Design the centre panel of a charger's front, where drivers hold their card. The reader works at 13.56 MHz from behind, with Wi-Fi and mobile radio beside it.

Take the centre of the deck it is bonded to as datum, heights from the deck. A trim surrounds it: inner edge a rounded square 130.2 mm wide and 147.2 mm across the corners, face at 4 mm, with a foot 3 mm wide and 1.5 mm high running inwards. At the top, a tab of the trim 31.5 mm wide with 6 mm corners reaches down to y 59.5. Four pips on the deck, 1.2 mm high, have inner ends 65.65 mm from the centre on the diagonals and should centre the panel. The deck has 0.6 mm pockets at mid-side, from 57 mm outwards, for gate stubs. The stub of its own sprue, 4 mm across and 1.2 mm high, stands at its centre.

Blows of 20 J, full sun, −30 to +50 °C. Its face must show no moulding marks. 50,000 a year.

Radio must pass and sun must not bleach it, so the panel is unpainted ASA, injection moulded in a textured tool.

It is 129.8 mm wide, which leaves a 0.2 mm seam to the trim, and notched round the tab with the same gap. The plate is 2.3 mm thick and flush with the trim. Its back stands 1.7 mm off the deck and so clears the trim's foot by 0.2 mm.

Three closed ribs, 1.1 mm thick and 114, 88 and 62 mm wide, bridge that gap and take the adhesive. The outer one fits inside the four pips. The ribs are about half as thick as the plate; at 1.5 mm they would be 65 % as thick and show on the face as sink marks. Under a hard blow the plate can give only 1.7 mm before the deck backs it, and at the centre only 0.5 mm before it meets the sprue's stub; the 20 J test still has to prove this, over the stub too.

A gate on the face or edge would show. I put it on a small fin, 8 × 1.2 mm, behind the notch, where its stub falls into the deck's pocket.

The part in build123d (millimetres):

```python
"""Panel, with x and y from the deck's centre; the deck lies at z 95."""

import math
from build123d import *

CUT = Mode.SUBTRACT
SKIN = 2.5
RIB = 1.1  # about half the plate, against sink marks on the face
DRAFT = 1
HALO = (71, 79.5, 230)
FRONT_Z = 99
DECK_Z = 95
HALO_W = 4.5
TRIM_W = 1.2
SEAM = 0.2
PANEL_Z = FRONT_Z - SKIN + SEAM  # the panel stands on its ribs, clear of the trim's foot
TAB_W, TAB_Y, TAB_R = 31.5, 59.5, 6
PANEL_RIBS = (14, 27, 40)
GATE_W = 8
GATE_T = 1.2


def squircle(size, z=0, inset=0, bulge=0):
    """A rounded square of eight tangent arcs."""
    half, diagonal, flank = (v - inset for v in size)
    a, b = flank - half, flank - diagonal
    centre = (a * a - b * b) / (math.sqrt(8) * b - 2 * a)
    radius = diagonal - centre * math.sqrt(2)
    points = []
    for k, reach in enumerate((half, half, half, half + bulge)):
        turn = 2 * math.atan2(reach - radius - centre, centre)
        x, y = centre + radius * math.cos(turn), centre + radius * math.sin(turn)
        points += [Vector(*p, z).rotate(Axis.Z, 90 * k) for p in ((x, -y), (reach, 0), (x, y))]
        points.append(Vector(diagonal, 0, z).rotate(Axis.Z, 90 * k + 45))
    return Face(Wire([Edge.make_three_point_arc(*(points * 2)[k:k + 3]) for k in range(0, 16, 2)]))


def lofted(faces):
    return Solid.make_loft([f.outer_wire() for f in faces], ruled=True)


def slab(size, root, tip, inset=0, draft=DRAFT):
    return lofted([squircle(size, root, inset), squircle(size, tip, inset + abs(tip - root) * math.tan(math.radians(draft)))])


def band(size, root, tip, outer, inner, draft=DRAFT):
    """A wall between two insets that thins from root to tip."""
    return slab(size, root, tip, outer, draft) - slab(size, root, tip, inner, -draft)


def tab(gap=0):
    """Outline of the trim's tab, running on past the panel's edge."""
    with BuildSketch(Plane.XY.offset(DECK_Z)) as outline:
        with Locations((0, TAB_Y + 10)):
            RectangleRounded(TAB_W + 2 * gap, 20 + 2 * gap, TAB_R + gap)
    return outline.sketch


with BuildPart() as panel:
    add(slab(HALO, PANEL_Z, FRONT_Z, HALO_W + TRIM_W + 2 * SEAM))
    with BuildSketch(Plane((0, TAB_Y - SEAM, PANEL_Z))):  # a fin at the notch takes the gate
        Rectangle(GATE_W, 2 * GATE_T)
    extrude(amount=DECK_Z - PANEL_Z, taper=DRAFT)
    extrude(tab(SEAM), 5, mode=CUT)
    # bonding ribs
    for inset in PANEL_RIBS:
        add(band(HALO, PANEL_Z, DECK_Z, inset, inset + RIB))

result = panel.part
```
